The column of a lifting manipulator stands on four feet, one on each arm of a floor frame. This part makes the bolted seat between foot and arm. Positions run along the arm from the column's axis.

- Below: the arm, a hollow section 200 mm wide with 4 mm walls. Its flat top is 184 mm wide and free from 250 to 640 mm. It has 18 mm holes on its centre line at 390 and 510 mm.
- Above: a foot plate 12 mm thick and 140 mm wide, from 232 to 560 mm. Two M16 × 30 bolts come down through it at 390 and 510 mm.
- The inside of the arm cannot be reached.
- Load: 18 kN upward, which one bolt may have to take alone.
- Coolant and chips on the floor.
- 120 a year.

The bolts need threads that work from above, and a 4 mm tube wall holds only two turns of M16. A plate welded on the arm supplies them. It is 16 mm thick, one bolt diameter. The thread's shear area is about π × 16 × 16 × 0.8 = 640 mm², so 18 kN gives 28 MPa, low for S235. The bolts reach 18 mm below the foot plate, so their tips pass through into the arm's clearance holes and never bottom.

The plate is 170 mm wide. That leaves 7 mm of flat tube on each side for the weld, and 15 mm beyond each side of the foot plate. It runs from 320 to 620 mm, past both bolts, so the pull spreads into the tube along a long seam. The corners are rounded to 8 mm.

The outline is laser-cut and the two M16 holes are drilled and tapped in a jig. It is painted with the frame after welding.

The part in build123d (millimetres):

```python
"""Seat plate."""

import math
from build123d import *

SEAT_FROM, SEAT_TO, SEAT_W, SEAT_T = 320, 620, 170, 16
FOOT_BOLTS = (390, 510)
X, Y, Z = Vector(1, 0, 0), Vector(0, 1, 0), Vector(0, 0, 1)
UP = (Align.CENTER, Align.CENTER, Align.MIN)
COARSE = {4: 0.7, 5: 0.8, 6: 1, 8: 1.25, 10: 1.5, 12: 1.75, 16: 2}


def at(origin=(0, 0, 0), z=Z, x=None):
    """A place whose own z, and x if given, point the ways named."""
    if x is None:
        x = Y if abs(Vector(z).normalized().X) > 0.9 else X - Vector(z).normalized() * Vector(z).normalized().X
    return Location(Plane(origin=origin, x_dir=x, z_dir=z))


def hole(place, along, d, depth, kind="through", pitch=None):
    """One line of a hole table. kind: through, blind, ream, tap (through a wall), blind tap or mill."""
    return dict(at=Vector(place), along=Vector(along), d=d, depth=depth, kind=kind, pitch=pitch or COARSE.get(d))


def core(h):
    """Tap drill and its depth for a blind thread."""
    return round((h["d"] - h["pitch"]) * 10) / 10, h["depth"] + math.ceil(2 * h["pitch"])


def drill(table):
    """Cuts a hole table into the piece being built."""
    for h in table:
        with Locations(at(h["at"], h["along"])):
            Cylinder(h["d"] / 2, h["depth"], align=UP, mode=Mode.SUBTRACT)
            if h["kind"].startswith("blind"):
                d, depth = core(h) if h["kind"] == "blind tap" else (h["d"], h["depth"])
                Cylinder(d / 2, depth, align=UP, mode=Mode.SUBTRACT)
                with Locations((0, 0, depth)):
                    Cone(d / 2, 0, 0.3 * d, align=UP, mode=Mode.SUBTRACT)


SEAT_HOLES = [hole((x, 0, SEAT_T), -Z, 16, SEAT_T, "tap") for x in FOOT_BOLTS]

with BuildPart() as p:
    with BuildSketch():
        with Locations(((SEAT_FROM + SEAT_TO) / 2, 0)):
            RectangleRounded(SEAT_TO - SEAT_FROM, SEAT_W, 8)
    extrude(amount=SEAT_T)
    drill(SEAT_HOLES)

result = p.part
```
